Under each pole of an outdoor circuit breaker, a round steel cup slides up and down through the deck of the linkage box. This part guides and seals the cup, and centres the pole. Heights count from the deck's top face.

- Deck: 10 mm thick, with an 81 mm hole. The pole's 5 mm steel base plate lies on it, with an 80.2 mm hole. The part is fixed to the plate.
- Cup: 59.92 mm in diameter, stroke 28 mm, 10,000 operations. Its side load is 130 N with the breaker closed, and acts at the cup's pin, 71 mm below the datum.
- It must hold a bought plain bush, 60 x 65 x 30 mm, and an O-ring of 59 mm bore and 3 mm cord, squeezed by about 20%. The ring keeps the box's damp air out of the pole.
- A slot in the cup rises to 26 mm below the datum. Fitters read a gap at its upper end from the side, so it must stay in view.
- Above the plate, a canister stands 43 mm from the cup's axis.
- -30 to +40 °C; 900 a year.

One turned ring can guide, seal and centre, because all its faces share an axis. It is S235, which welds readily to the base plate. The outside is 80 mm: it fits the plate's hole, stands 0.5 mm clear all round in the deck, and leaves 3 mm to the canister.

The length of 46 mm is made up from below: 6 mm of wall, a 4 mm groove for the O-ring, 6 mm of wall, and the 30 mm seat of the bush. The groove is 64.7 mm across. That leaves (64.7 - 59.92) / 2 = 2.39 mm for a 3 mm cord, a squeeze of 20%.

Below the bush the bore is 60.4 mm, so the cup runs on the bush and never on steel. Spread evenly, the side load is only 130 N / (60 x 30 mm²) = 0.07 MPa on the bush. But it acts 71 + 9 = 80 mm below the bush's middle, and tilts the cup. If the bush alone holds the cup upright, its ends see about 0.07 x (1 + 6 x 80 / 30) = 1.2 MPa, which is still little for a plain bush.

The sleeve reaches 22 mm below the datum, so the slot's upper end shows 4 mm under it.

The bush's seat is bored after welding, which would distort it. A 1 mm chamfer leads the bush in.

The part in FreeCAD (millimetres):

```python
"""Base sleeve. Its lower end is z = 0, 22 mm below the deck's top face."""

import FreeCAD as App
import Part
from FreeCAD import Vector

BASE_SLEEVE_D = 80
BASE_SLEEVE_L = 46
LINER_D, LINER_L = 65, 30
CUP_RING_GROOVE = (64.7, 4)
CUP_RING_Z = 8
CUP_D = 60


def boss(d, z0, z1):
    return Part.makeCylinder(d / 2, z1 - z0, Vector(0, 0, z0))


def across(width, middle=0):
    return (middle - width / 2, middle + width / 2)


# centres the pole in the deck, and carries the bush that guides the spring cup and the ring that seals it
sleeve = boss(BASE_SLEEVE_D, 0, BASE_SLEEVE_L)
bottom_edge = [e for e in sleeve.Edges if abs(e.CenterOfMass.z) < 1e-4]
sleeve = sleeve.makeChamfer(1.5, bottom_edge)
sleeve = sleeve.cut(boss(CUP_D + 0.4, 0, BASE_SLEEVE_L))
sleeve = sleeve.cut(boss(CUP_RING_GROOVE[0], *across(CUP_RING_GROOVE[1], CUP_RING_Z)))
sleeve = sleeve.cut(boss(LINER_D, BASE_SLEEVE_L - LINER_L, BASE_SLEEVE_L))
liner_mouth = [
    e for e in sleeve.Edges
    if abs(e.CenterOfMass.z - BASE_SLEEVE_L) < 1e-4 and abs(e.Curve.Radius - LINER_D / 2) < 1e-4
]
sleeve = sleeve.makeChamfer(1, liner_mouth)

result = sleeve
Part.show(result)
```
